We need an earthing point for the steel base of an outdoor substation, six to a kiosk and 720 a year.

Four sit outside, on the flat web of a base rail 127 mm high, where the customer bolts on his earth strip. Two sit inside on cross members, the narrower one 70 mm wide, of which 60.5 mm is flat: the bend rounds one long edge with a radius of 9.5 mm. These two rise through windows of 86 x 96 mm in a floor 3 mm thick, and their contact face must stand clear above it.

Every connection is one M12 bolt in the middle. It is 12 mm long through a thin lug or strip, or 16 mm long through a copper bar 40 wide and 6.35 thick. Nobody can reach behind the pad.

The base is painted after welding, yet the joint must stay good for decades in rain and trench damp. A fault can send 20 kA through a pad for one second.

Stainless 304 can stay bare: paint would insulate the joint, and bare mild steel would rust under the lug. The pad is laser cut from 12.7 mm plate and tapped M12 right through, because there is no room for a nut behind it.

The thickness does two jobs. It gives 12.7 / 1.75 = 7 turns of thread, of which a 12 mm bolt through a 3 mm lug fills (12 - 3) / 1.75 = 5, and the 16 mm bolt through the copper bar (16 - 6.35) / 1.75 = 5.5; and a 12 mm bolt cannot touch the frame before it clamps. It also lifts the face 9.7 mm above the 3 mm floor, so the copper bar lies on the pad and not on the floor.

At 80 x 70 mm the pad is as wide as the 70 mm cross member, but overhangs its rounded edge by 9.5 mm, so there it can be welded on the other three sides only. It leaves 8 mm all round in the floor window, which clears the weld. The corners have a 4 mm radius. On the rails its edge offers about 290 mm of weld for the fault current, on the 70 mm cross member only about 200 mm; heating at 20 kA is to be tested.

The model, in CadQuery:

```python
"""Earth pad."""

import cadquery as cq

PAD_T = 12.7
EARTH_PAD = (80, 70)

result = (
    cq.Workplane("XZ")
    .rect(*EARTH_PAD)
    .extrude(PAD_T)
    .edges("|Y")
    .fillet(4)
    .faces("<Y")
    .workplane(origin=(0, 0, 0))
    .hole(12)  # M12 for an earth strip; the pad is left bare
)
```
